A tilting cradle turns in two bearings. At the undriven end, this pivot joins it to its bearing and also fixes the cradle's position along the axis. Distances count outwards from the cradle's end face.

- The cradle has a bore of 14 mm, 30 mm deep, with a 4 mm cross hole 14 mm inside the face.
- The bearing is a 6001 (12 × 28 × 8 mm), its near face at 23 mm. Only its inner ring, 17 mm across, may be touched.
- Behind the bearing there are 4 mm of free room.
- Radial load up to 250 N, when the cradle meets its stop. Motion is 33° each way, and no torque passes.
- There may be no end play at this bearing.
- Yearly need: 150.

A stepped pin does all of this, turned from bright C45 bar with each end held in a collet.

The plug is 13.98 mm in diameter and 28 mm long, so it slips into the bore and stops on its shoulder before it reaches the bottom. A 4 mm cross hole, drilled in a jig, takes the pin that holds it in.

The collar between cradle and bearing is 16 mm in diameter and 23 mm long. It stays inside the inner ring's 17 mm face and so never rubs on the outer ring. The journal measures 12.01 mm, a light press in the bearing's 12 mm bore, which removes the end play. It ends 1 mm behind the bearing.

250 N at the bearing's middle, 27 mm out, bends the plug at the cradle's face with 6.8 N m. On 14 mm that is 25 MPa, far below what C45 bears.

The part in FreeCAD (millimetres):

```python
"""Idle trunnion."""

import FreeCAD as App
import Part
from FreeCAD import Vector

WIDTH = 1000
SIDE = WIDTH / 2
WIDE_TUBE = 110
BAY_LEFT = -SIDE + WIDE_TUBE
TABLE_X = -105
CRADLE_L = 500
SIDE_PLATE_T = 12
TILT_BEARING = (12, 28, 8)
TRUNNION_SEAT = 28
TRUNNION_COLLAR = 16
TRUNNION_PIN = 14
TRUNNION_PLUG = 14
BACK = Vector(0, 1, 0)


def drill(shape, points, way, d, depth):
    """Holes into the face that looks along way."""
    return shape.cut([Part.makeCylinder(d / 2, depth, point, -way) for point in points])


def turned(profile):
    """The half section of a round piece about z, from (diameter, z) corners."""
    points = [Vector(d / 2, 0, z) for d, z in profile]
    return Part.Face(Part.makePolygon(points + points[:1]))


def round_piece(profile):
    return turned(profile).revolve(Vector(0, 0, 0), Vector(0, 0, 1), 360)


def trunnion_profile(span):
    """From the cradle's end at z = 0 to the bearing's face at span. The idle journal is pressed in and locates the cradle."""
    d, collar, end = TRUNNION_PLUG - 0.02, TRUNNION_COLLAR, span + TILT_BEARING[2] + 1
    journal = TILT_BEARING[0] + 0.01
    return [(0, -TRUNNION_SEAT), (d - 1, -TRUNNION_SEAT), (d, 0.5 - TRUNNION_SEAT), (d, 0), (collar, 0), (collar, span), (journal, span), (journal, end - 0.5), (journal - 1, end), (0, end)]


IDLE_SPAN = TABLE_X - CRADLE_L / 2 - BAY_LEFT - SIDE_PLATE_T
IDLE_TRUNNION = trunnion_profile(IDLE_SPAN)

result = drill(round_piece(IDLE_TRUNNION), [Vector(0, 10, -TRUNNION_PIN)], BACK, 4, 20)
Part.show(result)
```
